The room behind a gear pump's shaft seal collects leaked oil. Two one-way valves drain it, one to each gear chamber; the chamber at low pressure takes the oil, and the other valve stays shut. Design the body of these valves.

- Hole in the iron cover: 20 mm deep, threaded M12 x 1.5 over the outer 11 mm and 10.5 mm wide below. A 5 mm drain enters at the centre of its flat floor.
- Nothing may stand out of the hole, as a plate lies partly over it.
- Closing element: a 6 mm steel ball, kept in by a 2 x 10 mm pin.
- Flow from the drain outward: up to 10 l/min.
- Shut, it holds peaks of 220 bar from the outer end, and oil must not pass round the body.
- Fitted from the outer end with a screwdriver.
- Mineral oil up to 80 °C.
- 6,000 a year.

Everything about this part is round except a slot and a cross hole, so it is turned from 11SMnPb30 free-cutting steel bar.

It is 19 mm long and stops 1 mm below the joint face. Its flat front end is screwed down on the hole's floor, which shuts the way round the body.

The ball seats on the edge of a 4.5 mm hole. At 220 bar it presses with 22 × π/4 × 4.5² = 350 N, and the cover's floor backs the 2 mm of steel round the seat.

The pin crosses 9.5 mm from the front and lets the ball lift 1.5 mm. That opens 14 mm², so 10 l/min passes at about 12 m/s. The 7.5 mm bore leaves 16 mm² round the ball.

The pin is pressed into a 1.98 mm hole in the plain 10 mm shank, ahead of the 8 mm of thread. It ends flush, and the wall of the cover's hole keeps it from working out. A slot 2 mm wide and deep takes the screwdriver.

CAD program (CadQuery, mm):

```python
"""Check body."""

import cadquery as cq

CHECK_M = 12
CHECK_D = 10
CHECK_L = 19
CHECK_THREAD = 8
CHECK_SEAT = 4.5
CHECK_BORE = 7.5
CHECK_SEAT_Z = 2
CHECK_PIN = 2
CHECK_PIN_Z = 9.5
CHECK_SLOT = 2
CHECK_PIN_HOLE = CHECK_PIN - 0.02
CHECK_OUTSIDE = [(CHECK_D, 0), (CHECK_D, CHECK_L - CHECK_THREAD), (CHECK_M, CHECK_L - CHECK_THREAD + 1)]


def half_section(*points):
    """The section of a turned piece from its points (diameter, z)."""
    return cq.Workplane("XZ").polyline([(d / 2, z) for d, z in points]).close()


body = (
    half_section((0, 0), *CHECK_OUTSIDE, (CHECK_M, CHECK_L), (0, CHECK_L))
    .revolve(360, (0, 0), (0, 1))
    .faces(">Z")
    .chamfer(1)
    .faces(">Z")
    .workplane()
    .cboreHole(CHECK_SEAT, CHECK_BORE, CHECK_L - CHECK_SEAT_Z)
)

cross_hole = (
    cq.Workplane("YZ", origin=(0, 0, CHECK_PIN_Z))
    .circle(CHECK_PIN_HOLE / 2)
    .extrude(CHECK_M, both=True)
)
slot = cq.Workplane("XY", origin=(0, 0, CHECK_L)).box(CHECK_SLOT, CHECK_M, 2 * CHECK_SLOT)

result = body.cut(cross_hole).cut(slot)
```
